The tool of a roll manipulator needs a housing for its air controls, facing the operator.

Datum: on top of the tool's spine, a box beam 120 mm wide, 30 mm behind its front end. y points rearward.

- M6 threads in the spine's top at y = 0 and 170.
- A 10 mm plate stands on each side of the spine, its top 55 mm below the datum.
- A crossbeam's top lies 120 mm below the datum; its front face is at y = -70.
- A brake bracket stands on the spine from y = 220.
- In front: two regulators (42 mm in diameter, 70 mm deep) and a gauge, all with M30 necks.
- Inside: five valve units of 104 × 36 × 36 mm, each with 14 mm port stubs and two M5 threads 60 mm apart.
- Hose looms of 18 mm drop in front of the crossbeam.
- Valves reachable from below or by lifting the housing off.
- Indoors, 30 a year.

I make an upside-down tray that sits on the spine and is open below. Two screws through the roof release it, and the valves come away with it. Four units hang from the roof, two on each side of the spine, and the fifth goes on the left wall.

That sets the size: 366 mm wide and 314 mm deep, ending 6 mm before the brake bracket. The front stands 70 mm ahead of the spine's end, which gives the gauge room in the middle, while the longer regulators lie beside the spine at 115 mm. All three share a row of 30.5 mm holes.

The side walls stop 1 mm above the crossbeam. The front runs 22 mm lower and screens the looms that drop behind it. A 144 mm opening in the rear wall passes the spine and its side plates with 2 mm each side.

DC01 sheet of 2 mm is laser cut with every hole and folded on the brake, which needs no tooling of its own.

The part in FreeCAD (millimetres):

```python
"""Console. Drawn upside down, its front at +y, about the middle of the roof's outer face: 57 mm behind the brief's datum and 2 mm above it.

CONSOLE_Y, CONSOLE_SCREWS, CONSOLE_VALVES and INTERLOCK_AT count from the tool's tilt axis, 140 mm behind that datum and 845 mm below it, with y rearward.
"""

import math
import FreeCAD as App
import Part
from FreeCAD import Vector

CLEAR = {5: 5.5, 6: 6.6, 8: 9, 10: 11, 12: 13.5, 16: 17.5, 20: 22}
FORE_W = 120
BEAM_H = 60
BEAM_Z = 665
SADDLE_T = 10
CONSOLE_W, CONSOLE_Y, CONSOLE_H, CONSOLE_T, CONSOLE_ROW, KNOB_X, PANEL_HOLE = 366, (-240, 74), 122, 2, 78, 115, 30.5
CONSOLE_SCREWS, VALVE_PITCH = (-140, 30), 60
CONSOLE_VALVES = {"tilt": (-120, 48), "grip": (120, 48), "left strip": (-120, -8), "right strip": (120, -8)}
INTERLOCK_AT = (-110, 763)  # inside the console's left wall
BEND_R = 2

BEAM_TOP = BEAM_Z + BEAM_H


def box(w, h, depth, x=0, y=0, z=0):
    """A box standing on z, its middle at x, y."""
    return Part.makeBox(w, h, depth, Vector(x - w / 2, y - h / 2, z))


def flange_section(t, r, leg):
    """A bend and its leg, in the XZ plane: it starts at the origin and curls toward +z."""
    at = lambda radius, a: Vector(radius * math.sin(math.radians(a)), 0, r + t - radius * math.cos(math.radians(a)))
    along = Vector(0, 0, leg)
    outer, inner = [at(r + t, a) for a in (0, 45, 90)], [at(r, a) for a in (90, 45, 0)]
    edges = [
        Part.Arc(*outer).toShape(),
        Part.makeLine(outer[2], outer[2] + along),
        Part.makeLine(outer[2] + along, inner[0] + along),
        Part.makeLine(inner[0] + along, inner[0]),
        Part.Arc(*inner).toShape(),
        Part.makeLine(inner[2], outer[0]),
    ]
    return Part.Face(Part.Wire(edges))


def holes(points, d):
    """Through holes, square to the sheet."""
    return [Part.makeCylinder(d / 2, CONSOLE_H, Vector(x, y, -1)) for x, y in points]


def blind(points, way, d, depth):
    """Blind holes at the points of a face that looks that way."""
    return [Part.makeCylinder(d / 2, depth + 2, point + way * 2, way * -1) for point in points]


def tray(w, h, depth, t, r):
    """A sheet with four sides folded up; the corners meet edge to edge."""
    sheet = box(w - 2 * (r + t), h - 2 * (r + t), t)
    sides = []
    for a, (out, length) in zip((0, 90, 180, 270), ((w, h), (h, w)) * 2):
        half = length / 2 - r - t
        bend = flange_section(t, r, 2).extrude(Vector(0, 2 * half, 0))
        bend.translate(Vector(out / 2 - r - t, -half, 0))
        wall = box(t, length - 2 * t - 0.4, depth - r - t - 2, x=out / 2 - t / 2, z=r + t + 2)
        sides += [s.rotated(Vector(0, 0, 0), Vector(0, 0, 1), a) for s in (bend, wall)]
    return sheet.multiFuse(sides)


CONSOLE_D, CONSOLE_TOP = CONSOLE_Y[1] - CONSOLE_Y[0], BEAM_TOP + FORE_W + CONSOLE_T
MIDDLE_Y = sum(CONSOLE_Y) / 2

console = tray(CONSOLE_W, CONSOLE_D, CONSOLE_H - 1, CONSOLE_T, BEND_R)
console = console.fuse(box(CONSOLE_W - 2 * CONSOLE_T - 0.4, CONSOLE_T, 22, y=CONSOLE_D / 2 - CONSOLE_T / 2, z=CONSOLE_H - 1)).removeSplitter()

cuts = [box(FORE_W + 2 * SADDLE_T + 4, 4 * (CONSOLE_T + BEND_R), CONSOLE_H + 2, y=-CONSOLE_D / 2, z=-1)]  # spine and its side plates pass here
cuts += blind([Vector(x, CONSOLE_D / 2, CONSOLE_ROW) for x in (-KNOB_X, 0, KNOB_X)], Vector(0, 1, 0), PANEL_HOLE, 2 * CONSOLE_T)
cuts += holes([(0, MIDDLE_Y - y) for y in CONSOLE_SCREWS], CLEAR[6])
cuts += holes([(x + i * VALVE_PITCH / 2, MIDDLE_Y - y) for x, y in CONSOLE_VALVES.values() for i in (-1, 1)], CLEAR[5])
cuts += blind([Vector(-CONSOLE_W / 2, MIDDLE_Y - INTERLOCK_AT[0] + i * VALVE_PITCH / 2, CONSOLE_TOP - INTERLOCK_AT[1]) for i in (-1, 1)], Vector(-1, 0, 0), CLEAR[5], 2 * CONSOLE_T)

result = console.cut(cuts).removeSplitter()
Part.show(result)
```
